One end of a conveyor roller's steel tube, 48.6 mm outside with a 46 mm bore 10 mm deep, needs a cap that turns with it at about 136 rpm round a standing shaft end. Measured inward from the tube's end face, a 17 × 30 × 10 mm bearing lies at 1 to 11 mm; its 21.2 mm inner ring holds a standing 17 mm bush, which has a 20.8 mm clip at 0 to 1 mm and meets the frame rail 5 mm outside the tube, and behind the bearing the cap holds a 30 mm nylon cup, whose mouth is at 13.3 mm and whose 30.7 mm bead catches at 15.8 mm. The bearing brings 300 N, 4.8 N m and knocks from both directions, the cup is pushed inward with up to 26 N, and 20,000 caps a year must serve at -10 to 40 °C and IP54.

Two fits lie one inside the other: a press into the tube, and a bearing seat that must keep its size. So the rim and the bearing boss are separate rings, at least 2.5 mm apart and joined only by a 2.5 mm web. The 0.08 mm press then squeezes the rim and not the bearing.

The cap is die cast in A380 with 3° draft. The seats are turned for their fits, and the grooves because a die that opens along the axis can't release them.

The bearing sits 0.015 mm tight against a 2 mm shoulder, whose 26 mm opening clears the standing inner ring and clip. A circlip in a 31.4 mm groove holds it the other way. The boss runs on to 17.8 mm, which leaves 2 mm of metal behind the groove for the cup's bead.

The flange is 3 mm thick, so it stays 2 mm off the rail when the bush touches. Its 17.5 mm hole leaves only 0.25 mm round the bush for dust and splashes.

The model, in CadQuery:

```python
"""Idle cap."""

from math import radians, tan
import cadquery as cq

CAP_PRESS = 0.08
BORE_PRESS = 0.015
WALL = 2.5
BOSS_WALL = 2
ROUND = 1
DRAFT = 3
CHAMFER, LEAD, LEAD_DROP = 0.5, 1, 0.3
IDLE_BEARING = dict(name="double-row angular ball bearing 3903-2RS C3", bore=17, d=30, width=10, ring=21.2)  # two rows take the stub shaft's moment
IDLE_CLIP = dict(groove=31.4, d=25.4, t=1.2, slot=1.3, mouth=6)
TUBE_D = 48.6
CAP_T, CAP_EDGE = 3, 2
CAP_SEAT, CAP_IN, DUST_GAP, BEARING_AT, SHOULDER = 46, 9, 0.25, 1, 2
LAND = 2
BEAD, BEAD_Z, BEAD_L = 0.35, 0.5, 2
FLOAT = 0.1
BUSH_FLANGE_AT = BEARING_AT + IDLE_BEARING["width"]
CASING_AT = BUSH_FLANGE_AT + IDLE_CLIP["slot"] + LEAD
IDLE_BOSS_AT = CASING_AT + BEAD_Z + BEAD_L + LAND


def lean(height, angle=DRAFT):
    return height * tan(radians(angle))


def half_section(*corners):
    """The face to revolve about z: corners (r, z), or (r, z, fillet)."""
    points = [c[:2] for c in corners]
    section = cq.Sketch().polygon(points + points[:1])
    for r, z, radius in (c for c in corners if len(c) == 3):
        section.reset().vertices(cq.selectors.NearestToPointSelector((r, z, 0))).fillet(radius)
    return section.reset()


def turned(section):
    return cq.Workplane("XZ").placeSketch(section).revolve(360, (0, 0, 0), (0, 1, 0))


def cap_body(bearing, clip, shaft_d, top):
    """Rounded flange, spigot and bearing boss of an end cap. The boss stands free, so that the tube's squeeze stays off the bearing."""
    rim, seat, floor = (CAP_SEAT + CAP_PRESS) / 2, (bearing["d"] - BORE_PRESS) / 2, WALL - CAP_T
    body = turned(half_section(
        (0, -CAP_T), (TUBE_D / 2 - lean(CAP_T), -CAP_T, CAP_EDGE), (TUBE_D / 2, 0),
        (rim, 0), (rim, CAP_IN - LEAD), (rim - LEAD_DROP, CAP_IN), (rim - WALL + lean(CAP_IN - floor), CAP_IN),
        (rim - WALL, floor, ROUND), (seat + BOSS_WALL + lean(top - floor), floor, ROUND), (seat + BOSS_WALL, top), (0, top)))
    bore = turned(half_section(  # bearing seat, relieved for the inner ring
        (0, floor), (seat - SHOULDER - lean(BEARING_AT - floor), floor, ROUND), (seat - SHOULDER, BEARING_AT), (seat, BEARING_AT),
        (seat, top - CHAMFER), (seat + CHAMFER, top), (0, top)))
    groove = (  # DIN 472 groove
        cq.Workplane("XY", origin=(0, 0, BEARING_AT + bearing["width"]))
        .circle(clip["groove"] / 2)
        .circle(clip["d"] / 2)
        .extrude(clip["slot"])
    )
    return body.cut(bore).cut(groove).faces("<Z").workplane().hole(shaft_d + 2 * DUST_GAP)


bead_groove = (  # groove for the casing's bead
    cq.Workplane("XY", origin=(0, 0, CASING_AT + BEAD_Z))
    .circle(IDLE_BEARING["d"] / 2 + BEAD + FLOAT)
    .extrude(BEAD_L)
)

result = cap_body(IDLE_BEARING, IDLE_CLIP, IDLE_BEARING["bore"], IDLE_BOSS_AT).cut(bead_groove)
```
